Please design the lower half of a telescopic pole that holds up a rear corner of a ball-catching net.

Measure along the pole from its hinge pin. The pin is 8 mm, in a fork 27 mm wide inside whose floor is 22 mm below the pin. The pole leans 26 degrees and rests against a guide 498 mm up, in a slot 26.6 mm wide.

The upper half is a 22 mm tube, 1,760 mm long. It slides inside, and its top end must stand 2,995 mm from the pin. A sprung button of 7.6 mm, 40 mm above its lower end, locks it on the side that faces the net, square to the pin. Unlocked, it slides down until it stands on the pin.

A caught ball pulls with 30 N across the tip. The pole is handled daily, indoors. Quantity: 2,000 a year.

Bending at the guide sizes this tube: 30 N × 2.5 m = 75 N m. A 26 x 1.7 tube has a section modulus of 740 mm³, so it sees 101 MPa, and the pole's own weight adds about 14. S355 leaves ample margin for rough handling. The 22.6 mm bore lets the 22 mm upper tube slide freely.

The tube is sawn to 1,619 mm and drilled in a jig. The 8.2 mm pin hole goes through both walls, 14 mm from the foot. The foot's corner then swings at 19 mm, clear of the fork's floor at 22.

The button's 8 mm hole is 1,275 mm above the pin and goes through one wall only, since the button comes out on one side. That puts the tip at its height and leaves 370 mm of overlap to steady the upper tube.

The model, in build123d:

```python
"""Rear pole."""

from functools import cache
from build123d import *

POST_Y = 660
PIVOT_HOLE = 8.2
POLE_TUBE = (26, 1.7)
POLE_HEEL = 14
REAR_POLE = dict(foot=(42, POST_Y), lean=26, bearing=-2.5, length=1605, button=330, hook=(-0.6, -0.7, -0.2))
BUTTON_HOLE = 8


def round_section(d, wall=0):
    with BuildSketch() as section:
        Circle(d / 2)
        if wall:
            Circle(d / 2 - wall, mode=Mode.SUBTRACT)
    return section.sketch


def cross_holes(d, *places, axis="x", length=80):
    """Holes along x or y, centred on their places: right through the open part, or through one wall where a short length is given."""
    with Locations(*places):
        Cylinder(d / 2, length, rotation=(0, 90, 0) if axis == "x" else (90, 0, 0), mode=Mode.SUBTRACT)


def lower_pole(pole):
    with BuildPart() as tube:
        extrude(Plane.XY.offset(-POLE_HEEL) * round_section(*POLE_TUBE), amount=pole["length"] + POLE_HEEL)
        cross_holes(PIVOT_HOLE, (0, 0, 0), axis="y")
        cross_holes(BUTTON_HOLE, (15, 0, pole["length"] - pole["button"]), length=20)
    return tube.part


@cache
def make_rear_pole():
    return lower_pole(REAR_POLE)


result = make_rear_pole()
```
